Four posts hold the deck of a quadcopter's nose above its floor, with the flight camera between them.

- The floor's top face and the deck's underside must stand 28.0 mm apart. Upright plates 28.08 mm high are pinched between the same faces, so the length matters to a few hundredths.
- An M3 screw enters each end on the axis: 5.5 mm deep from the floor, 6 mm deep from the deck.
- The edge of the floor comes within 3 mm of the axis, and the post should not overhang it.
- Compression in flight is up to 15 N a post; crashes add knocks from the side.
- As light as is sensible, and safe from corrosion outdoors.
- Quantity: 2,000 a year.

A round post with a thread in each end is lathe work, and 6061-T6 bar is light and turns and taps well. Black anodising protects it outdoors.

The diameter is 6 mm, which just reaches the floor's edge. Each end has 6.8 mm of full M3 thread, enough for the 6 mm screw, over a drilled hole 7.6 mm deep. The full diameter runs 7 mm from each end to surround the thread.

Between the threads the metal does little. I turn the middle down to 3.6 mm, with 45° cones at both sides, which saves about 0.6 g a post. The waist still has 10.2 mm², so 15 N makes only 1.5 MPa. A hard side blow will bend it there first, which I accept for the weight. The ends have 0.3 mm chamfers, and the length between them is held closely for the sake of the pinched plates.

The part in FreeCAD (millimetres):

```python
"""Long standoff."""

import math
import FreeCAD as App
import Part
from FreeCAD import Vector

M3 = 3
ARM_T = 5
MIDDLE_T = 3
SHORT_POST = 20
LONG_POST = ARM_T + MIDDLE_T + SHORT_POST
POST_D, POST_WAIST, POST_COLLAR, POST_EDGE = 6, 3.6, 7, 0.3
POST_THREAD, POST_DRILL, POST_DRILL_DEPTH, POST_DRILL_ANGLE = 6.8, 2.5, 7.6, 118
length = LONG_POST

r, waist = POST_D / 2, POST_WAIST / 2
point = POST_DRILL_DEPTH + POST_DRILL / 2 / math.tan(math.radians(POST_DRILL_ANGLE / 2))
end = [
    (0, point), (POST_DRILL / 2, POST_DRILL_DEPTH), (POST_DRILL / 2, POST_THREAD), (M3 / 2, POST_THREAD), (M3 / 2, 0),
    (r - POST_EDGE, 0), (r, POST_EDGE), (r, POST_COLLAR), (waist, POST_COLLAR + r - waist),
]
profile = end + [(x, length - z) for x, z in reversed(end)]
points = [Vector(x, 0, z) for x, z in profile]
face = Part.Face(Part.makePolygon(points + points[:1]))
post = face.revolve(Vector(0, 0, 0), Vector(0, 0, 1), 360)

result = post
Part.show(result)
```
